- Slides sideways through a carriage and carries a cutting head at its right end.
- Datum: x from mid-length, y from the front face, z from mid-height.
- Travel 1518 mm through a carriage 334 mm wide, with a finger's gap of 25 mm at both ends.
- Rollers, in pairs 280 mm apart, run on two hardened 10 mm shafts at y 9, z ±28.
- Rack, 15 mm square, teeth down: pitch line z -30.5, front at y 23; seven M4 screws, 257 mm apart about x -23, at z -22.8. Its pinion is 14 mm wide.
- Head, 80 mm wide: two M6 bolts at x 991.5 and 1027, two 5 mm dowels at x 1002 and 1038, all z 4.
- Two posts on top, M8: x -934 and 993, y 23.
- A cap on each end: two M4 screws, at y 23, z 25 and at y 18.5, z -25.
- Inside: two 11 mm gas hoses, entering from behind at the left, and a 7 mm cable, kept apart.
- Load: 8 kg, up to 1.6 m beyond the rollers.
- Sparks; -20 °C.
- 300 a year.

The travel, the carriage and two gaps take 1518 + 334 + 50 = 1902 mm between head and left post. With the head at one end and the post and hose entry at the other, the beam becomes 2090 mm long.

All the running features are constant along it, so one 6063 extrusion, 60 x 32 mm, forms them together: a groove for a shaft in the top and bottom edges, and a rebate in the rear lower corner for the rack. The shafts are laid into open grooves, whose lips are then rolled over them; nothing long has to be machined.

The top and bottom flanges are 12 and 11 mm thick. They hold the grooves and the M8 threads, and they put the metal where bending needs it. At the outer roller about 200 N m give some 20 MPa, so sag matters here and strength does not.

Inside are three cells: hoses below, bolts through the middle, cable above. A slot in the back, 125 mm long and open at the left end, lets the hoses in. One dowel hole is reamed, the other drilled 0.2 mm over size.

The part in CadQuery (millimetres):

```python
"""Beam. POST_X, LIFT_X and BEAM_RACK_X count from the carriage's middle, which lies at x 33 of the beam."""

import cadquery as cq

BACK = (0, 1, 0)
FRONT = (0, -1, 0)
DOWN = (0, 0, -1)
SIDES = (-1, 1)
PITCH = {2: 0.4, 3: 0.5, 4: 0.7, 5: 0.8, 6: 1, 8: 1.25, 12: 1.5, 16: 1, 20: 1, 22: 1}
CLEAR = {2: 2.4, 3: 3.4, 4: 4.5, 5: 5.5, 6: 6.6, 8: 9}
SHAFT_D, SHAFT_SUNK = 10, 2
CREASE_OFF, CREASE = 6.5, (1, 1)  # the tracks of the wheels that roll a shaft's groove shut
SEAT_T = 7
MODULE = 1.5
RACK_SIZE = 15
RACK_BACK = RACK_SIZE - MODULE
RACK_HOLE_BACK = 7.7
RACK_HOLE_PITCH = 257
RACK_HOLES = [k * RACK_HOLE_PITCH for k in range(-3, 4)]
DOWEL = (5, 16)
BEAM_X = -33
BEAM_L, BEAM_H, BEAM_D = 2090, 60, 32  # the stroke, the carriage, the head, a finger's gap at each stop, and the left post and hose entry
BEAM_WALL, BEAM_FLANGE, BEAM_SHAFT_Y, BEAM_RACK_Y, BEAM_PITCH_Z = 3, (11, 12), 9, 23, -30.5
BEAM_SHAFT_Z = BEAM_H / 2 - SHAFT_SUNK
BOLT_CELL_Z, BOLT_CELL_H, CELL_WALL = 4, 7.4, 1.8  # three cells: gas hoses below, the head's bolts, the cable above
HOSE_Z = -7.75
HOSE_SLOT = (125, 14, 6)
PINION_RELIEF = (1.5, 2.5)
BEAM_RACK_X = -56
BEAM_SCREW_Z = BEAM_PITCH_Z + RACK_HOLE_BACK
CAP_SCREWS = [(23, 25), (18.5, -25)]
POST_X = (-967, 960)
POST_Y = 23
LIFT_X = 988
LIFT_BOLTS, LIFT_DOWELS = (-29.5, 6), (-19, 17)
LIFT_DOWEL_FITS = [DOWEL[0] + 0.02, 5.2]  # one dowel locates, the other's hole takes up the error of pitch


def drilled(at, along, d, depth, tap=0, tap_depth=0):
    """The solid that a hole takes away, revolved from a profile of (radius, height)."""
    r, mouth = d / 2, (tap or d) / 2
    thread = [(mouth, tap_depth), (r, tap_depth)] if tap else []
    profile = [(0, 0), (mouth, 0), *thread, (r, depth), (0, depth + 0.6 * r)]
    tool = cq.Workplane("XZ").polyline(profile).close().revolve(360, (0, 0, 0), (0, 1, 0))
    return tool.val().moved(cq.Location(cq.Plane(origin=at, normal=along)))


def tapped(m, at, along, deep):
    """A thread of size m, drilled two pitches deeper."""
    pitch = PITCH[m]
    return drilled(at, along, round(m - pitch + 0.01, 1), deep + 2 * pitch, m, deep)


def shaft_groove():
    """Opens upward. The shaft is laid into the plain U, and two wheels roll the lips over it."""
    groove = cq.Workplane("YZ", origin=(0, BEAM_SHAFT_Y, BEAM_SHAFT_Z)).circle(SHAFT_D / 2)
    for x in (-CREASE_OFF, CREASE_OFF):
        groove = groove.polyline([
            (x, SHAFT_SUNK - CREASE[1]),
            (x + CREASE[0] / 2, SHAFT_SUNK),
            (x - CREASE[0] / 2, SHAFT_SUNK),
        ]).close()
    return groove.extrude(BEAM_L / 2, both=True)


BEAM_HOLES = [*[drilled((BEAM_RACK_X + x - BEAM_X, BEAM_RACK_Y, BEAM_SCREW_Z), FRONT, 3.3, 8.3, 4, 7.1) for x in RACK_HOLES],
              *[tapped(8, (x - BEAM_X, POST_Y, BEAM_H / 2), DOWN, BEAM_FLANGE[1] + 3) for x in POST_X],
              *[drilled((LIFT_X + x - BEAM_X, 0, BOLT_CELL_Z), BACK, CLEAR[6], BEAM_D + 1) for x in LIFT_BOLTS],
              *[drilled((LIFT_X + x - BEAM_X, 0, BOLT_CELL_Z), BACK, d, 2 * BEAM_WALL) for x, d in zip(LIFT_DOWELS, LIFT_DOWEL_FITS)],
              *[tapped(4, (s * BEAM_L / 2, y, z), (-s, 0, 0), 12) for s in SIDES for y, z in CAP_SCREWS]]

top, wall, rebate = BEAM_H / 2, BEAM_WALL, BEAM_PITCH_Z + RACK_BACK
floor, roof, web = BEAM_FLANGE[0] - top, top - BEAM_FLANGE[1], BEAM_RACK_Y - SEAT_T
gas_roof, cable_floor = [BOLT_CELL_Z + s * (BOLT_CELL_H / 2 + CELL_WALL) for s in SIDES]
edge, relief = BEAM_RACK_Y - PINION_RELIEF[0], PINION_RELIEF[1] - top

beam = (
    cq.Workplane("YZ")
    .polyline([(0, -top), (edge, -top), (edge, relief), (BEAM_RACK_Y, relief),
               (BEAM_RACK_Y, rebate), (BEAM_D, rebate), (BEAM_D, top), (0, top)])
    .close()
    .extrude(BEAM_L / 2, both=True)
    .edges("|X and (<Y or (>Y and >Z))")
    .fillet(1.5)
)

groove = shaft_groove()
beam = beam.cut(groove).cut(groove.mirror("XY"))

gas_cell = (
    cq.Workplane("YZ")
    .polyline([(wall, floor), (web, floor), (web, rebate + wall),
               (BEAM_D - wall, rebate + wall), (BEAM_D - wall, gas_roof), (wall, gas_roof)])
    .close()
    .extrude(BEAM_L / 2, both=True)
    .edges("|X")
    .fillet(1.5)
)
beam = beam.cut(gas_cell)

for z, high in ((BOLT_CELL_Z, BOLT_CELL_H), ((cable_floor + roof) / 2, roof - cable_floor)):
    cell = cq.Workplane("XY").box(BEAM_L, BEAM_D - 2 * wall, high).edges("|X").fillet(1)
    beam = beam.cut(cell.translate((0, BEAM_D / 2, z)))

HOSE_SLOT_DEEP = BEAM_WALL + 2
hose_slot = (
    cq.Workplane("XZ", origin=(-BEAM_L / 2, BEAM_D, HOSE_Z))
    .rect(2 * HOSE_SLOT[0], HOSE_SLOT[1])
    .extrude(HOSE_SLOT_DEEP)
    .edges("|Y")
    .fillet(HOSE_SLOT[2])
)
beam = beam.cut(hose_slot)

for hole in BEAM_HOLES:
    beam = beam.cut(cq.Workplane(obj=hole))

result = beam
```
